Outrigger that props a robot's stand on the floor, one on each side, close to the robot.

- It is welded to the outer face of a rail that runs front to back. That face is 265 mm from the robot's main axis and reaches from 12 to 172 mm above the floor.
- Along the rail there is room from 150 mm behind the axis to 300 mm ahead of it, where the next foot begins.
- Sideways the stand may reach 550 mm from the axis.
- The arm tilts the stand with up to 2.6 kN m at peak. With a share of the unit's weight, one foot alone may see about 8 kN downward.
- The stand is also anchored to the concrete.
- Workshop floor, wet at times; shoes and pallet trucks knock against it.
- 600 a year.

A prop for 8 kN needs little steel, but it needs width and few sharp edges. One laser-cut strip of 3 mm S235, bent twice into an upside-down U, gives both without a weld of its own.

The U is 400 mm long, within the 450 mm free along the rail, and 195 mm wide, which brings the outer edge to 460 mm from the axis. Both legs stand on the floor. Under 8 kN they carry 8,000 / (2 × 3 × 195) = 7 MPa. Buckling is the real limit for such thin walls: a leg 215 mm high, taken as hinged at both ends, holds about 20 kN, so the pair has ample reserve.

The bends have a 24 mm inner radius, which rounds the front and rear shoulders; the outer end stays open, with a plain edge. The legs' inner edges meet the rail's face and are welded there. Cut edges are dressed before painting.

The model, in CadQuery:

```python
"""Wide foot, drawn upside down: its top is at z = 0, and the legs' ends, which stand on the floor, are at z = 215.

x runs along the rail and y across it, both from the foot's middle.
"""

import cadquery as cq

FOOT_H, FOOT_T, FOOT_R = 215, 3, 24
WIDE_FOOT = (400, 195)


def channel(span, leg, thickness, radius, width):
    outer = (
        cq.Workplane("XY")
        .box(span, width, leg, centered=(True, True, False))
        .edges("|Y and <Z")
        .fillet(radius + thickness)
    )
    inner = (
        cq.Workplane("XY", origin=(0, 0, thickness))
        .box(span - 2 * thickness, width, leg - thickness, centered=(True, True, False))
        .edges("|Y and <Z")
        .fillet(radius)
    )
    return outer.cut(inner)


result = channel(WIDE_FOOT[0], FOOT_H, FOOT_T, FOOT_R, WIDE_FOOT[1])
```
